Please design the large gear of the robot's base drive. A motor pinion with 23 teeth, module 2, 20° pressure angle and a 16 mm face turns it at 108 mm centres. The pinion's teeth are 0.12 mm thin.

The gear sits on the hollow input of a reducer. Taking the hub's shoulder as z = 0, the shoulder is 96 mm across, the spigot above it is 63.97 mm in diameter up to z = 20, and six M5 threads, 10 mm deep, lie on an 82 mm circle. A ball bearing starts at z = 20, and the pinion's teeth lie from z −1 to 15. The chamber is 182 mm in diameter and its roof is at z = 20.

Peak torque at this gear is 47 Nm and top speed about 705 rpm, in grease, on two shifts with constant reversing. It must come off the close spigot for service. Yearly need: 400.

Centres of 108 mm at module 2 mean 108 teeth in all, so this gear has 85. Its tip diameter of 174 mm leaves 4 mm all round in the chamber.

At 47 Nm the tooth force is 47 / 0.085 = 553 N. On a 14 mm face the root stress is about 46 MPa, so strength is no issue. Wear from constant reversing is, which is why the wheel is hobbed from 16MnCr5 and case-hardened. Its 64 mm bore is ground afterwards to run true on the spigot. The teeth are 0.12 mm thin, so the pair never binds at its fixed centres.

Six M5 screws drive it by friction: 6 × 9 kN × 0.15 × 41 mm = 332 Nm. Their heads lie in 6 mm deep counterbores, below the face, with 8 mm of steel under them. Three M8 threads on a 128 mm circle take a puller.

The model, in CadQuery:

```python
"""J1 wheel."""

import math
import cadquery as cq

CLEAR = {3: 3.4, 4: 4.5, 5: 5.5, 6: 6.6, 8: 9, 10: 11, 16: 18}
MODULE = 2
WHEEL_TEETH = 85
BACKLASH = 0.12
WHEEL_WIDTH = 14


def involute(module, teeth, thinned):
    """(radius, half angle) of a tooth at its root, at the foot and middle of its flank, and at its tip."""
    pitch, pressure = module * teeth / 2, math.radians(20)
    base, root, tip = pitch * math.cos(pressure), pitch - 1.25 * module, pitch + module
    foot = max(base, root + 0.2 * module)

    def half(r):
        roll = math.acos(min(base / r, 1))
        return (math.pi * module / 2 - thinned) / (2 * pitch) + math.tan(pressure) - pressure - math.tan(roll) + roll

    return [(root, half(foot) + 0.1 * module / root), *((r, half(r)) for r in (foot, (foot + tip) / 2, tip))]


def gear_outline(teeth):
    flank = involute(MODULE, teeth, BACKLASH)

    def side(k, way):
        middle = 2 * math.pi * k / teeth
        return [(r * math.cos(middle + way * a), r * math.sin(middle + way * a)) for r, a in flank]

    outline = cq.Workplane("XY").moveTo(*side(0, -1)[0])
    for k in range(teeth):
        up, down = side(k, -1), side(k, 1)
        if k:
            outline = outline.lineTo(*up[0])
        outline = (
            outline.lineTo(*up[1])
            .threePointArc(up[2], up[3])
            .lineTo(*down[3])
            .threePointArc(down[2], down[1])
            .lineTo(*down[0])
        )
    return outline.close()


WHEEL_BORE = 64

wheel = gear_outline(WHEEL_TEETH).extrude(WHEEL_WIDTH)
wheel = wheel.faces(">Z").workplane(origin=(0, 0, 0)).hole(WHEEL_BORE)
wheel = (
    wheel.faces(">Z").workplane(origin=(0, 0, 0))
    .polarArray(82 / 2, 0, 360, 6)
    .cboreHole(CLEAR[5], 10, 6)
)
wheel = (
    wheel.faces(">Z").workplane(origin=(0, 0, 0))
    .polarArray(128 / 2, 30, 360, 3)
    .hole(8)  # for the puller
)

result = wheel
```
